A truck's front cover, 4 mm ABS and about 3 kg, is held at four points. This piece forms the upper one on the left, seen from the front. The cover must hang by itself while its screws are tightened.

Datum: the screw's axis, on the front face of a 3 mm steel flange.
- The flange has a 7 mm hole on the axis and an 11 mm hole 18 mm above it. It is flat from 15 mm inboard of the axis outward.
- An M6 screw comes from behind into a brass heat-set insert, 8 mm across and 12.7 mm long overall. The insert's 11 × 1.3 mm head must bear on the flange, so that plastic takes no preload.
- The cover's rear edge is 3 mm ahead of the flange. There its inner wall is 14.4 mm outboard of the axis; it closes in by 0.14 mm per mm forward and slightly upward. About 11 mm ahead of the edge it begins to round into the cover's front corner, at a radius of about 50 mm.
- The piece is bonded to that wall.

Needed: 300 a year.

The outer side must match a wall that leans two ways, and there are only 300 a year. Printing gives that shape without a tool. ABS lets solvent cement bond the block to the cover, and solid printing leaves full material for the cement and the hot insert.

The block is 50 mm high and follows the cover's inside with a 0.1 mm gap for the cement. A raised land reaches 1.7 mm past the cover's edge and stops 1.3 mm short of the flange. The insert's head fills exactly that gap and carries the screw's clamping force. The land ends 12 mm inboard of the axis, clear of the flange's bend.

The insert's hole is 7.4 mm wide and 14.7 mm deep, which leaves room for displaced plastic under it. The knurl alone holds the block to the insert, and it bites 0.3 mm deep all round. In a hole of 7.95 mm, only 0.05 mm narrower than the insert, it would hardly bite.

A 10 mm peg, 17 mm above the screw, enters the flange's 11 mm hole. It is 10 mm long, so it stands about 6 mm out behind the flange and carries the cover's weight. A 2 mm chamfer helps it find the hole.

On a smooth peg the cover wouldn't hang safely by itself. Its weight of 29 N lies about 100 mm ahead of the flange, and its lower points bear on the flange 432 mm below the pegs: that pulls the pegs out forward with about 7 N. The screws push the same way as they are started, and only friction would resist. So the peg has a neck 8 mm across over the first 5 mm from the land, which is 0.7 mm more than the gap and the flange take up. The cover is put on at least 0.5 mm above its final place and let down: the neck then rests in the hole, and the peg's end drops 1 mm behind the flange's edge.

The cover now hangs 0.5 mm low, which is just the play of the M6 screw in its 7 mm hole, so the screw still finds the insert. With the neck 18 mm above the screw, level with the flange's hole, the cover would hang 1.5 mm low and the screw would miss. The cover hangs on two pegs, so the designer of the upper right block is asked for the same neck and the same 17 mm.

CAD program (build123d, mm):

```python
"""Upper left block, placed as in the truck: x = 0 is the truck's middle, y runs back from its nose and z up from the floor.

The brief's datum, the screw's axis on the flange's front face, is at (-348, 166, 960).
"""

import functools
import math
from build123d import *

WIDTH = 790
HALF = WIDTH / 2
FLANK = HALF - 3  # half the width over the covers
COVER_WALL = 4
COVER_FOOT = 325
COVER_BACK = 163
COVER_EDGE = 381
COVER_DRAFT, COVER_LEAN, COVER_BEVEL = 0.14, 0.023, 0.36  # of the front cover's sides, mm a mm
COVER_ROWS = [(300, 4, 264, 38, 98, 70), (660, 11, 244, 42, 108, 66), (1062, 36, 220, 58, 134, 50)]
HOOD_TILT = 19
COVER_BLOCK_Z = (545, 960)
COVER_BLOCK_X = (352, 348)
INSERT_D, INSERT_LENGTH, INSERT_HEAD, PEG_D, PEG_RISE = 8, 12.7, (11, 1.3), 10, 17  # in the front cover's blocks
NECK_D, NECK_LENGTH = 8, 5  # of the peg, whose end drops behind the flange
CHEEK_Y = COVER_BACK + 3


def shifted(corners, inset, closed=True):
    """Corners (x, y, radius) with each edge moved to its left by inset: one number, or one for each edge."""
    points = [Vector(c[0], c[1]) for c in corners]
    count = len(points)
    insets = inset if isinstance(inset, list) else [inset] * count
    moved = []
    for i, (p, corner) in enumerate(zip(points, corners)):
        before, after = (p - points[i - 1]).normalized(), (points[(i + 1) % count] - p).normalized()
        if not closed and i in (0, count - 1):
            way = before if i else after
            moved.append((p.X - way.Y * insets[i], p.Y + way.X * insets[i], 0))
            continue
        turn = before.cross(after).Z
        q = p + (after * insets[i - 1] - before * insets[i]) / turn
        radius = corner[2] if len(corner) > 2 else 0
        moved.append((q.X, q.Y, radius and radius - math.copysign(1, turn) * min(insets[i - 1], insets[i], key=abs)))
    return moved


def edges_through(corners, closed=True):
    """Lines and tangent arcs through corners (x, y) or (x, y, radius)."""
    points, turns = [Vector(c[0], c[1]) for c in corners], []
    for i, (p, corner) in enumerate(zip(points, corners)):
        if len(corner) > 2 and corner[2]:
            before, after = (p - points[i - 1]).normalized(), (points[(i + 1) % len(points)] - p).normalized()
            half = math.radians(before.get_angle(after)) / 2
            reach, crest = corner[2] * math.tan(half), corner[2] * (1 / math.cos(half) - 1)
            turns.append([p - before * reach, p + (after - before).normalized() * crest, p + after * reach])
        else:
            turns.append([p])
    edges = []
    for this, following in zip(turns, turns[1:] + (turns[:1] if closed else [])):
        edges += [Edge.make_three_point_arc(*this)] if len(this) == 3 else []
        edges += [Edge.make_line(this[-1], following[0])] if (this[-1] - following[0]).length > 1e-6 else []
    return edges


def outline(corners, inset=0):
    """A sketch face through corners that run anticlockwise."""
    return Face(Wire(edges_through(shifted(corners, inset) if inset else corners)))


def both_sides(half):
    """Corners of the right half, from the front to the back, and their mirror images."""
    return [*half, *((-c[0], *c[1:]) for c in reversed(half) if c[0])]


def oblong(x0, x1, y0, y1, radius=0):
    return [(x0, y0, radius), (x1, y0, radius), (x1, y1, radius), (x0, y1, radius)]


def plan(z=0):
    return Plane.XY.offset(z)


def front(y=0):
    """Sketch plane of x and z at y; it faces -y."""
    return Plane.XZ.offset(-y)


def pad(plane, corners, amount, mode=Mode.ADD):
    """Extrudes a sketch, or the outline through corners, from the plane."""
    return extrude(plane * (outline(corners) if isinstance(corners, list) else corners), amount, dir=plane.z_dir, mode=mode)


def block(x0, x1, y0, y1, z0, z1, radius=0, mode=Mode.ADD):
    return pad(plan(z0), oblong(x0, x1, y0, y1, radius), z1 - z0, mode)


def pins(plane, points, diameter, length, mode=Mode.ADD):
    """Round bosses that stand on the plane; a negative length runs behind it."""
    add([Solid.make_cylinder(diameter / 2, abs(length), Plane(plane.from_local_coords((*p, min(length, 0))), plane.x_dir, plane.z_dir)) for p in points], mode=mode)


def holes(plane, points, diameter, depth):
    pins(plane, points, diameter, depth, Mode.SUBTRACT)


def bevelled(profile):
    """The points of a turned profile; a corner's third number is its chamfer."""
    points, out = [Vector(c[0], c[1]) for c in profile], []
    for i, (p, corner) in enumerate(zip(points, profile)):
        beside = (points[i - 1], points[(i + 1) % len(points)])
        out += [p + (q - p).normalized() * corner[2] for q in beside] if len(corner) > 2 else [p]
    return [(p.X, p.Y) for p in out]


def turned(profile, plane=Plane.XY, mode=Mode.ADD):
    """Revolves corners (radius, z) about the plane's normal."""
    section = Plane(plane.origin, plane.x_dir, -plane.y_dir) * outline(bevelled(profile))
    return revolve(section, Axis(plane.origin, plane.z_dir), mode=mode)


def keep(shape):
    add(shape, mode=Mode.INTERSECT)


def cover_ring(row, inset, tilt=0):
    z, nose, crease_x, crease_y, corner_y, corner_r = row
    rise, stretch = math.tan(math.radians(tilt)), 1 / math.cos(math.radians(tilt))
    flank = lambda y: COVER_EDGE - (COVER_BACK - y) * COVER_DRAFT - (z + (y - nose) * rise - COVER_FOOT) * COVER_LEAN
    half = [(0, nose, 1500), (crease_x, crease_y, 50), (flank(corner_y), corner_y, corner_r), (flank(COVER_BACK + 30), COVER_BACK + 30, 0)]
    return Pos(0, nose, z) * Rot(tilt, 0, 0) * outline(both_sides([(x, (y - nose) * stretch, r) for x, y, r in half]), inset).outer_wire()


def shoulder_ring(wall, height=0):
    """Where the bevel at the cover's top begins, or a ring higher up on it."""
    return Pos(0, 0, height - 0.45 * wall) * cover_ring(COVER_ROWS[2], wall + COVER_BEVEL * height, HOOD_TILT)


@functools.cache
def cover_loft(wall):
    return Solid.make_loft([cover_ring(COVER_ROWS[0], wall), cover_ring(COVER_ROWS[1], wall), shoulder_ring(wall)])


def cover_block(k):
    """Bonded inside the front cover; it takes a headed insert for a screw, and the upper one (k = 1) hangs in the flange by its peg."""
    x, z, face = COVER_BLOCK_X[k], COVER_BLOCK_Z[k], CHEEK_Y - INSERT_HEAD[1]
    with BuildPart() as piece:
        block(x - 14, FLANK, CHEEK_Y - 24, COVER_BACK, z - 20, z + 30)
        keep(cover_loft(COVER_WALL + 0.1))
        block(x - 12, x + 10, COVER_BACK, face, z - 12, z + 26)
        holes(front(face), [(x, z)], INSERT_D - 0.6, INSERT_LENGTH + 2)  # the knurl bites 0.3 deep all round
        if k:
            neck = [(0, 0), (NECK_D / 2, 0), (NECK_D / 2, NECK_LENGTH)]
            turned([*neck, (PEG_D / 2, NECK_LENGTH), (PEG_D / 2, 10, 2), (0, 10)], Plane((x, face, z + PEG_RISE), z_dir=(0, 1, 0)))
    return piece.part


shape = cover_block(1)

with BuildPart() as other:
    add(shape)
    mirror(about=Plane.YZ, mode=Mode.REPLACE)

result = other.part
```
